- Carries two elements of a projector zoom lens and slides 24 mm along a barrel.
- Datum: the plane of its three followers.
- Barrel: 61.5 mm bore, with three slots at thirds. Each follower is a shoulder screw (2.5 × 6 mm shoulder, M1.6 × 3 thread) with two rollers on it, from 30.6 to 34.9 mm radius.
- Glass: a 43 mm stack put in from the front. Its rear land, outside 37.6 mm, sits 1 mm behind the datum; its convex front edge lies 16.3 mm ahead. Keep 41 mm clear at the front.
- The next cell's rim, 61.2 mm across, comes as near as 4.7 mm behind the datum.
- Ahead, the front group's 55 mm bore begins 14.6 mm away at the closest, and this cell enters it.
- During assembly it must be held and turned from the front until its followers are in.
- Load: under 0.1 kg; little stray light.
- Yearly need: 4,000.

With little heat and a small load, the cell can be moulded, in PBT-GF30. What centres the glass is machined: the 43.06 mm bore and the seat are turned, and the follower holes are drilled and tapped in one jig.

A tube of 47 mm outside diameter holds the glass and slips into the front group's bore. A lip, 0.5 mm thick, is formed hot over the front element, so there is no threaded ring to add length.

A 2 mm web joins the tube to a rim of 61.2 mm, which leaves 0.15 mm a side in the barrel. The rim reaches 4.1 mm either side of the datum. It therefore meets the next cell's rim before any glass could touch, and stays at least 0.6 mm away in use.

Three radial bosses back up the follower holes. Each screw's shoulder sits 1.7 mm deep in the rim, which steadies it. Two 2 mm holes in the web take the pins of an assembly plug.

The model, in FreeCAD:

```python
"""Cell A, moulded; its lip is formed hot. z runs rearward from the plane of the followers."""

from math import radians, sqrt, tan
import FreeCAD as App
import Part
from FreeCAD import Vector

THIRDS = (0, 120, 240)
LEAN = 0.01  # the least draft, as a slope
BLEND = 0.5  # inside corners of the mouldings
GLASS_D = 43
FRONT_Z, FRONT_RADIUS, FRONT_CLEAR = -17.2, 259, 20.5  # the front face of the front element
REAR_Z, REAR_RADIUS, REAR_CLEAR = -2.7 + 3.5, 1120, 18.8  # the rear face of the rear element
GLASS_PLAY = 0.03
SHOULDER, LIP = 1.2, 0.5  # thicknesses
CHAMFER = 0.3
CELL_R, CELL_HALF, WALL, PIN_BOSS_D, PIN_BOSS_R = 30.6, 4.1, 2, 4.2, 22.8
PLUG_D, PLUG_R, PLUG_HOLES = 2, 26, (60, 180)  # for the pins of the plug that holds a cell until its rollers are in
PIN_D, PIN_L, PIN_SEAT_R, PIN_TAP = 2.5, 6, 28.9, 3.6
ROLLER_SCREW_D, TAP_DRILL = 1.6, 1.25
DRILL_PAST = 0.8

ORIGIN = Vector(0, 0, 0)
X_AXIS = Vector(1, 0, 0)
Z_AXIS = Vector(0, 0, 1)


def face_z(z, radius, r):
    """z at radius r of a glass face whose vertex is at z."""
    return z + radius * (1 - sqrt(1 - (r / radius) ** 2))


bore = GLASS_D / 2 + GLASS_PLAY
tube = bore + WALL
seat = face_z(REAR_Z, REAR_RADIUS, REAR_CLEAR)
back = seat + SHOULDER
tip = face_z(FRONT_Z, FRONT_RADIUS, FRONT_CLEAR)
edge = face_z(FRONT_Z, FRONT_RADIUS, bore)
web = WALL / 2

# From the back of the shoulder, along the bore and round the formed lip, to the lip's root
inside = [
    (REAR_CLEAR, back),
    (REAR_CLEAR, seat),
    (bore, seat),
    (bore, edge),
    (FRONT_CLEAR, tip),
    (FRONT_CLEAR, tip - LIP),
    (bore + LIP, edge - LIP),
    (bore + LIP, edge),
]


def half(way, end):
    """The outside from the tube's end to the rim, on one side of the web."""
    return [
        (tube - LEAN * abs(end), end),
        (tube, way * web),
        (CELL_R - WALL, way * web),
        (CELL_R - WALL + 0.05, way * CELL_HALF),
        (CELL_R - CHAMFER, way * CELL_HALF),
        (CELL_R - 0.04, way * (CELL_HALF - BLEND)),
    ]


outline = inside + half(-1, edge) + [(CELL_R, 0)] + half(1, back)[::-1]
profile = Part.makePolygon([Vector(r, 0, z) for r, z in outline + outline[:1]])
cell = Part.Face(profile).revolve(ORIGIN, Z_AXIS, 360)

# Where the web meets the tube and the rim
corners = [
    e for e in cell.Edges
    if isinstance(e.Curve, Part.Circle) and abs(abs(e.Curve.Center.z) - web) < 1e-3
]
cell = cell.makeFillet(BLEND, corners)

# Turned a quarter about its axis, so that its seam lies within the web
boss = Part.makeCylinder(
    PIN_BOSS_D / 2, CELL_R - 1 - PIN_BOSS_R, Vector(PIN_BOSS_R, 0, 0), X_AXIS
).rotated(ORIGIN, X_AXIS, 90)

# A pin's seat and the blind tapped hole below it
tap_end = PIN_SEAT_R - PIN_TAP
drill_end = tap_end - DRILL_PAST
hole_outline = [
    (PIN_SEAT_R + PIN_L, 0),
    (PIN_SEAT_R + PIN_L, PIN_D / 2),
    (PIN_SEAT_R, PIN_D / 2),
    (PIN_SEAT_R, ROLLER_SCREW_D / 2),
    (tap_end, ROLLER_SCREW_D / 2),
    (tap_end, TAP_DRILL / 2),
    (drill_end, TAP_DRILL / 2),
    (drill_end - TAP_DRILL / 2 / tan(radians(59)), 0),
]
hole_profile = Part.makePolygon([Vector(x, y, 0) for x, y in hole_outline + hole_outline[:1]])
follower_hole = Part.Face(hole_profile).revolve(ORIGIN, X_AXIS, 360)

for angle in THIRDS:
    cell = cell.fuse(boss.rotated(ORIGIN, Z_AXIS, angle))
cell = cell.removeSplitter()
for angle in THIRDS:
    cell = cell.cut(follower_hole.rotated(ORIGIN, Z_AXIS, angle))

plug_hole = Part.makeCylinder(PLUG_D / 2, 3 * CELL_HALF, Vector(PLUG_R, 0, -1.5 * CELL_HALF))
for angle in PLUG_HOLES:
    cell = cell.cut(plug_hole.rotated(ORIGIN, Z_AXIS, angle))

result = cell.removeSplitter()
Part.show(result)
```
